A removable 3.7 V battery pack needs a spring contact at each pole, 600,000 a year, to carry 4.8 A at full throttle and 10.8 A for moments through many insertions. Taking the tip of the fully inserted blade as datum, the blade is 0.6 mm thick and 2 mm wide, enters from the nose, and its mid-plane lies 3.45 mm above a 0.8 mm circuit board with 0.9 mm solder holes 1.7 mm behind the tip and 0.3 mm ahead of it. This pole's copper ends 2.8 mm behind the tip, and bare copper of another potential follows that must not be touched; the pack's nose is 3.1 mm ahead (its 1.15 mm wall has an opening for the blade, about 2.7 mm wide, from 1.6 mm below the mid-plane up to the lid), a wall 7.1 mm behind, and the lid 2.15 mm above the blade's mid-plane.

Grip and current in so small a space call for a spring metal with fair conductivity, so the fork is blanked from 0.4 mm spring-hard phosphor bronze and plated with nickel and gold. It works in the plane of the strip and needs no bending.

Two prongs, 7 mm long, pinch the blade from above and below. Their lips stand 0.34 mm apart, so each gives 0.13 mm. With a mean depth of 0.62 mm, 3 x 110,000 x 0.0079 x 0.13 / 6.3³ makes about 1.4 N a prong.

The prongs join behind the blade's tip and turn down to a foot that runs back under them. Two tails hold the foot in the board. Its sole begins at this pole's own copper, and the heel behind that is lifted 0.4 mm, clear of the foreign copper.

The model, in build123d:

```python
"""Contact fork. x runs toward the pack's nose and y up from the blade's mid-plane; the tip of the fully inserted blade lies at x = 4.3."""

from build123d import *

BOARD_T = 0.8
PROTECTION_Z = 10.45
PROTECTION_TOP = PROTECTION_Z + BOARD_T
CONTACT_Z = 14.7
BLADE_T = 0.6
FORK_T = 0.4
FORK_L = 7
FORK_SPRING = 0.13
FORK_TAIL = 0.6
FORK_TAILS = (2.6, 4.6)
FORK_LIFT, FORK_SEAT = 0.4, 1.5  # its heel stands clear of the cell's unprotected copper, and its sole begins on its own pole's
TAIL_L = 1.3  # length of the tails


def rounded_outline(corners):
    """A flat outline from corners (x, y, radius)."""
    with BuildSketch() as flat:
        Polygon(*[corner[:2] for corner in corners], align=None)
        for x, y, r in (corner for corner in corners if corner[2]):
            fillet(flat.vertices().sort_by_distance((x, y, 0))[0], r)
    return flat.sketch


def fork_outline():
    """Two prongs from x = 0 that pinch the blade at y = 0, and a foot with two tails that stands on the protection board."""
    lip, inner, outer, back, sole = BLADE_T / 2 - FORK_SPRING, 0.6, 1.3, -1.2, PROTECTION_TOP - CONTACT_Z
    prong = [(0, inner, 0.3), (FORK_L - 1.5, inner, 0.3), (FORK_L - 0.85, lip, 0.2), (FORK_L - 0.6, lip, 0.2), (FORK_L, 0.75, 0.12), (FORK_L, 1.1, 0.12)]
    tails = [corner for x in FORK_TAILS for corner in ((x - FORK_TAIL / 2, sole, 0.05), (x - FORK_TAIL / 2, sole - TAIL_L, 0.2), (x + FORK_TAIL / 2, sole - TAIL_L, 0.2), (x + FORK_TAIL / 2, sole, 0.05))]
    toe = FORK_TAILS[-1] + 0.9
    heel = [(back, sole + FORK_LIFT, 0.2), (FORK_SEAT - FORK_LIFT, sole + FORK_LIFT, 0.3), (FORK_SEAT, sole, 0.3)]
    return [*heel, *tails, (toe, sole, 0.2), (toe, sole + 1.3, 0.3), (0, sole + 1.3, 0.3), (0, -outer, 0.3),
            *[(x, -y, r) for x, y, r in reversed(prong)], *prong, (back, outer + 0.04, 0.4)]


with BuildPart() as fork:
    extrude(rounded_outline(fork_outline()), FORK_T, dir=(0, 0, 1))

result = fork.part
```
